Between the drum-shaped base of a reception robot and the flared skirt above it sits a ring-shaped cover. Heights are from the floor; positions from the base's centre, with the front at -y.

- Below: the drum, 253 mm in radius at 279 mm height. Round the front half a laser scanner looks out just under that height, so nothing may hang below 279 mm.
- Above: the skirt's rim, 254.5 mm in radius, at 336 mm. A seam of about 1 mm is wanted.
- Supports: six level faces at 279 mm with M6 threads, at (±200, 45), (±140, 168) and (±120, -135).
- A mast 152 mm wide passes through, from y = 30 to y = 76. The cover is lowered over it.
- It is seen from all sides, takes knocks from luggage, and must match the white covers around it.
- Yearly need: 200.

The ring also has to roof the scanner's gap, so I make it a shallow tray with a floor and not an open hoop. The floor lies on the six supports at 279 mm and keeps the wall round.

Vacuum-formed ABS with a 3 mm wall suits a piece half a metre across at 200 a year, and it is painted to match. Drawing the tray 56 mm deep stretches the sheet to about 1.4 times its area, so it starts as 4.5 mm sheet; 3 mm sheet would end up at 2.1 mm on average, and thinner still at the lower edge. A hollow tool shapes the visible outside. The wall widens from 253 to 254.5 mm radius, which meets the edges of drum and skirt and also lets the piece out of the tool. It ends at 335 mm, 1 mm below the skirt. The lower outside edge is rounded.

An opening of 172 × 64 mm is routed in the floor. It clears the mast by 10 mm at each side and at least 8 mm front and back, enough to lower the ring without scraping. The six 6.6 mm holes are drilled in a jig.

The model, in build123d:

```python
"""Base ring."""

import functools
from build123d import *

WALL = 3  # formed and moulded ABS shells
DRUM_R = 253  # at the scanner groove
GROOVE_TOP = 279
RING_R, RING_TOP = 254.5, 335
EDGE_R = 5
NECK_Y = 50
CLEAR = {3: 3.4, 4: 4.5, 5: 5.5, 6: 6.6, 8: 8.2}  # clearance holes, by thread size
RING_POST_AT = (120, -135)
UPRIGHT_X = 66
UP = (Align.CENTER, Align.CENTER, Align.MIN)
SIDES = (1, -1)


@functools.cache
def base_ring_body(wall=0, past=0):
    taper = (RING_R - DRUM_R) / (RING_TOP - GROOVE_TOP)
    with BuildPart() as body:
        with Locations((0, 0, GROOVE_TOP + wall)):
            Cone(DRUM_R - wall + wall * taper, RING_R - wall + past * taper, RING_TOP - GROOVE_TOP - wall + past, align=UP)
        fillet(body.edges().group_by(Axis.Z)[0], EDGE_R + 1 - wall)
    return body.part


def holes(d, points):
    """Discs for round holes, as a sketch of their own, apart from the one that is being drawn."""
    with BuildSketch(mode=Mode.PRIVATE) as pattern:
        with Locations(*points):
            Circle(d / 2)
    return pattern.sketch


BASE_SPACERS = [(s * x, y) for x, y in ((200, 45), (140, 168)) for s in SIDES]
RING_POSTS = [(s * RING_POST_AT[0], RING_POST_AT[1]) for s in SIDES]


def frame_opening():
    with BuildSketch(mode=Mode.PRIVATE) as opening:
        with Locations((0, NECK_Y + 4)):
            RectangleRounded(2 * UPRIGHT_X + 40, 64, 12)
    return opening.sketch


with BuildPart() as ring:
    add(base_ring_body())
    add(base_ring_body(WALL, 5), mode=Mode.SUBTRACT)
    with BuildSketch(Plane.XY.offset(GROOVE_TOP)) as cuts:
        add([frame_opening(), holes(CLEAR[6], BASE_SPACERS + RING_POSTS)])
    extrude(cuts.sketch, 2 * WALL, mode=Mode.SUBTRACT)

result = ring.part
```
